When a child forces a toy robot's arm, one gear must slip before teeth break. That gear is an acetal wheel and this pinion, both loose on a 2 mm pin. A spring pushes the wheel against the pinion with 2 N, rising to 2.4 N as it slips. The pair should let go at about 6.5 to 8.5 mN m in either direction, and re-engage by itself.

Measure from the wheel's back face. The wheel has a recess 10.8 across with its floor at 0.85. On that floor stand eight radial ridges, 0.35 high with 25° flanks, from radius 2.4 to 4.4. The wheel can back away; the pinion cannot, as the next gear on the pin starts at 4.8.

The pinion drives a 36-tooth wheel, module 0.5, 19 across, 11.65 from the pin and lying from 2.4 to 4.4. Yearly quantity 60,000, unlubricated.

Slipping means plastic rubbing on plastic under load. The wheel is acetal, so the pinion is PA6: unlike plastics wear each other less.

A flange 9.6 mm across fits in the recess and has eight grooves to match the ridges, cut through to its rim. With 2.4 N at a mean radius of 3.4 mm and a friction of 0.3, the 25° ramps give 2.4 × 3.4 × tan 42° = 7.3 mN m. Rubbing on the pin adds to that. The figure depends on friction and has to be tested.

The flange stops at 2.0, as the driven wheel passes over it from 2.4. Above it stand ten teeth, 2.7 mm long, with a profile shift of +0.4 for stronger roots. At 8.5 mN m they carry 3.4 N, about 10 MPa.

The bore is 2.15 mm. The gate is on the flange's edge, away from grooves and teeth.

The part in CadQuery (millimetres):

```python
"""Clutch pinion."""

import cadquery as cq
from math import acos, cos, degrees, pi, radians, sin, tan


def polar(length, angle):
    return length * cos(radians(angle)), length * sin(radians(angle))


LEAD = 0.1                                   # lead-in of the bore
MODULE, PRESSURE, THINNING = 0.5, 20, 0.05
Z_STEP_SMALL = 10
SHIFT = 0.4
END_PLAY = 0.1
GEAR_Z = (2.1, 4.7, 7.1, 9.5)
STEP_FACE = 2
CLUTCH_L = GEAR_Z[3] - GEAR_Z[1] - END_PLAY
SPINDLE_BORE = 2.15
CLUTCH_WEB, CLUTCH_D, DOGS, DOG_R, DOG_H, DOG_RAMP = 0.85, 9.6, 8, (2.4, 4.4), 0.35, 25


def teeth(workplane, z, module):
    """Draws the outline of an involute spur gear with a tooth on +x."""
    alpha, pitch = radians(PRESSURE), module * z / 2
    base = pitch * cos(alpha)
    root = pitch - module * (1.25 - SHIFT)
    tip = pitch + module * (1 + SHIFT - 0.15)
    thickness = module * (pi / 2 + 2 * SHIFT * tan(alpha)) - THINNING

    def flank(radius, side, tooth):
        roll = acos(min(base / radius, 1))
        half = thickness / (2 * pitch) + tan(alpha) - alpha - (tan(roll) - roll)
        return polar(radius, 360 * tooth / z + side * degrees(half))

    middle = (base + tip) / 2
    for k in range(z):
        start = flank(root, -1, k)
        workplane = workplane.lineTo(*start) if k else workplane.moveTo(*start)
        workplane = (
            workplane
            .lineTo(*flank(base, -1, k))
            .threePointArc(flank(middle, -1, k), flank(tip, -1, k))
            .lineTo(*flank(tip, 1, k))
            .threePointArc(flank(middle, 1, k), flank(base, 1, k))
            .lineTo(*flank(root, 1, k))
        )
    return workplane.close()


def make_clutch_pinion():
    web = (
        cq.Workplane("XY", origin=(0, 0, CLUTCH_WEB))
        .circle(CLUTCH_D / 2)
        .extrude(STEP_FACE - CLUTCH_WEB)
    )
    gear = teeth(
        cq.Workplane("XY", origin=(0, 0, STEP_FACE)), Z_STEP_SMALL, MODULE
    ).extrude(CLUTCH_L - STEP_FACE)
    part = web.union(gear)

    # The clutch's radial ridges, which stand on its web
    half = DOG_H / tan(radians(DOG_RAMP))
    inner = DOG_R[0] - 0.2
    ridge = (
        cq.Workplane("YZ", origin=(inner, 0, 0))
        .polyline([(-half, CLUTCH_WEB), (half, CLUTCH_WEB), (0, CLUTCH_WEB + DOG_H)])
        .close()
        .extrude(CLUTCH_D - inner)
    )
    for k in range(DOGS):
        part = part.cut(ridge.rotate((0, 0, 0), (0, 0, 1), 360 * k / DOGS))

    # A hole from its chamfered mouth
    radius = SPINDLE_BORE / 2
    bore = (
        cq.Workplane("XZ")
        .polyline([
            (0, CLUTCH_WEB),
            (radius, CLUTCH_WEB),
            (radius, CLUTCH_L - LEAD),
            (radius + LEAD, CLUTCH_L),
            (0, CLUTCH_L),
        ])
        .close()
        .revolve(360, (0, 0, 0), (0, 1, 0))
    )
    return part.cut(bore)


result = make_clutch_pinion()
```
